This plate carries one side of a breaker's spring mechanism. Positions are (rearward,up) in mm from the camshaft's axis.

- Camshaft bush, diameter 22, at (0,0).
- Shafts: diameter 10 at (-38,51), (-8,102), (-26,136); diameter 8 at (14,137).
- Studs: diameter 8 at (26.4,27.3); 6 at (19,190), (12,-87), (-11.7,-36.1), (44,50); 3 at (9.9,-53.7), (43.5,20).
- Screws: M6 at (-46,-56), (-14,-60), (49,140); M4 at (4,167), (40,167); 2.9 mm tapping screws at (-45.5,116), (-45.5,144); earth M4 at (49,-12).
- The opposite plate is this one's mirror image, with the same holes. It also needs M3 at (17.6,-17.4), (27.9,4.8) for a microswitch, and earth M4 at (34,188); here these three stay empty.
- A spring's crossbar, tenon 24 x 8, rests at (35.5,-86) and presses down with 470 N.
- It bolts to a wall 65 mm behind, by M8 at heights -64 and 184, 20 mm outboard of its inner face.
- A 20 mm shaft at (48,103) must pass from behind; an 8 mm pin enters sideways at (44.6,71.2).
- Fault loads: 3.2 kN at (-8,102), 2.7 kN at (14,137).
- 20,000 a year, indoors.

So many bores in one plane suit a stamping. I take 4 mm mild steel: the fault presses 3.2 kN / (10 x 4) = 80 MPa on the hook's bore and 2.7 kN / (8 x 4) = 84 MPa on the latch's, well under yield.

Two flanges, each 28 mm high, turn outward at the rear edge and carry the M8 bolts. Only these two tabs are bent, so the rest of the edge stays flat. Bending can shift the bores, so the pivots are reamed together in a jig afterwards.

A throat open to the rear, from height 62 to 117 and up to 34 mm behind the camshaft, lets the plate slide over the fixed shaft with 4 mm to spare. The sideways pin passes through the same opening.

The crossbar's slot is 24.3 x 8.6 mm; the spring seats the tenon on its floor, so the play above does no harm. Front corners are rounded to 5 mm. Zinc plating protects it.

The model, in CadQuery:

```python
"""Right plate. x = 0 is the breaker's middle, y = 0 its front and z = 0 its feet; the camshaft's axis lies at y = 70, z = 112."""

from math import atan2, cos, degrees, dist, radians, sin
import cadquery as cq


def polar(start, length, angle):
    return (start[0] + length * cos(radians(angle)), start[1] + length * sin(radians(angle)))


def heading(start, end):
    return degrees(atan2(end[1] - start[1], end[0] - start[0]))


def turned(point, pivot, angle):
    return polar(pivot, dist(pivot, point), heading(pivot, point) + angle)


def row(count, pitch, middle=0):
    return [middle + (k - (count - 1) / 2) * pitch for k in range(count)]


CLEAR = {3: 3.4, 4: 4.5, 5: 5.5, 6: 6.6, 8: 9, 12: 13}
HOUSING_FRONT = 135
LOWER_BOLT = (111, 48)
PIN_D = 8
OPENING_ANCHOR = (89, 302)
PLATE_X, PLATE_T = 41, 4
PLATE_OUT = PLATE_X + PLATE_T
PLATE_FRONT = [(80, 310), (56, 274), (14, 274), (14, 42), (64, 42), (64, 17)]
THROAT_Y, THROAT_Z = 104, (174, 229)  # clears the pole shaft and the toggle's last pin
FLANGE_TIP, FLANGE_W = 71, 28
FLANGE_BOLTS = [(61, LOWER_BOLT[1]), (61, 296)]
STAYS = [(24, 56), (56, 52), (119, 252)]
DECK_EAR = (92, 279)
DECK_PITCH = 36
DECK_SCREWS = [(y, DECK_EAR[1]) for y in row(2, DECK_PITCH, DECK_EAR[0])]
STUD_D = 6
HOOK = (62, 214)
TRIP_LATCH = (84, 249)
RELEASE = (44, 248)
JOURNAL_D = 10
GUIDE_SCREWS = [(24.5, 228), (24.5, 256)]
LEVER = (32, 163)
SPRING_FOOT = (105.5, 34)
BRIDGE_T = 8
BRIDGE_TENON = 24
BRIDGE_Z, BRIDGE_SLOT = SPRING_FOOT[1] - BRIDGE_T, (BRIDGE_TENON + 0.3, BRIDGE_T + 0.6)  # the spring seats the bridge on the floors of its slots
CAM = (70, 112)
BUSH_D = 22
TEETH = 30
TOOTH = 360 / TEETH
PAWL_OVERRUN = 4
PAWL_ARM = 38
DRIVE_PAWL_ANGLE = 6 * TOOTH - PAWL_OVERRUN
HOLD_PAWL_ANGLE = -9 * TOOTH
PAWL_PIN, PAWL_TAIL, PAWL_ANCHOR = 3, (48, 2), (48, 26)  # with the pawl's pivot at (PAWL_ARM, 0) from the camshaft
HANDLE_STOP_ANGLE = 46
HANDLE_ANCHOR = (82, 25)
CHARGE_FLAG = (114, 162)
CHARGE_PIN = polar(CHARGE_FLAG, 18, -144)
CHARGE_ANCHOR = polar(CHARGE_PIN, dist(PAWL_TAIL, PAWL_ANCHOR), -54)
SWITCH_CAM_R = 12
MICROSWITCH_HOLES = [(-11.1, 5.15), (11.1, -5.15)]
MICROSWITCH_PLUNGER = (6.3, 10.75)
LIMIT_SWITCH = (CAM[0] + SWITCH_CAM_R + MICROSWITCH_PLUNGER[1], CAM[1] - MICROSWITCH_PLUNGER[0])
PLATE_EARTH = (119, 100)
UPPER_EARTH = (104, 300)


def round_camshaft(point, angle):
    return turned((CAM[0] + point[0], CAM[1] + point[1]), CAM, angle)


HOLD_PAWL, HANDLE_STOP = (polar(CAM, PAWL_ARM, angle) for angle in (HOLD_PAWL_ANGLE, HANDLE_STOP_ANGLE))
HOLD_ANCHOR = round_camshaft(PAWL_ANCHOR, HOLD_PAWL_ANGLE)
LIMIT_SCREWS = [(LIMIT_SWITCH[0] - v, LIMIT_SWITCH[1] + u) for u, v in MICROSWITCH_HOLES]


def make_right_plate():
    t, rear = PLATE_T, HOUSING_FRONT - 2 * PLATE_T
    back = [(rear, PLATE_FRONT[-1][1]), (rear, THROAT_Z[0]), *[(THROAT_Y, z) for z in THROAT_Z], (rear, THROAT_Z[1]), (rear, PLATE_FRONT[0][1])]
    holes = {
        BUSH_D: [CAM],
        JOURNAL_D: [LEVER, HOOK, RELEASE],
        PIN_D: [TRIP_LATCH, HANDLE_STOP],
        STUD_D: [OPENING_ANCHOR, HANDLE_ANCHOR, HOLD_PAWL, CHARGE_FLAG],
        CLEAR[6]: STAYS,
        CLEAR[4]: DECK_SCREWS,
        4: [PLATE_EARTH, UPPER_EARTH],
        CLEAR[3]: GUIDE_SCREWS,
        PAWL_PIN: [HOLD_ANCHOR, CHARGE_ANCHOR, *LIMIT_SCREWS],
    }
    plate = (
        cq.Workplane("YZ", origin=(PLATE_X, 0, 0))
        .polyline([*PLATE_FRONT, *back])
        .close()
        .extrude(t)
        .edges("|X and (not >Y)")
        .fillet(5)
    )
    for _, z in FLANGE_BOLTS:
        flange = (
            cq.Workplane("XY", origin=(0, 0, z))
            .moveTo(PLATE_X, rear - 1)
            .lineTo(PLATE_OUT, rear - 1)
            .lineTo(PLATE_OUT, rear)
            .tangentArcPoint((t, t))
            .lineTo(FLANGE_TIP, rear + t)
            .lineTo(FLANGE_TIP, HOUSING_FRONT)
            .lineTo(PLATE_OUT + t, HOUSING_FRONT)
            .tangentArcPoint((-2 * t, -2 * t))
            .close()
            .extrude(FLANGE_W / 2, both=True)
        )
        plate = plate.union(flange)
    bolt_holes = (
        cq.Workplane("XZ", origin=(0, rear, 0))
        .pushPoints(FLANGE_BOLTS)
        .circle(CLEAR[8] / 2)
        .extrude(-2 * t)
    )
    plate = plate.cut(bolt_holes)
    plate = plate.pushPoints([(SPRING_FOOT[0], BRIDGE_Z + BRIDGE_SLOT[1] / 2)]).rect(*BRIDGE_SLOT).cutBlind(t)
    for d, spots in holes.items():
        plate = plate.pushPoints(spots).circle(d / 2).cutBlind(t)
    return plate


result = make_right_plate()
```
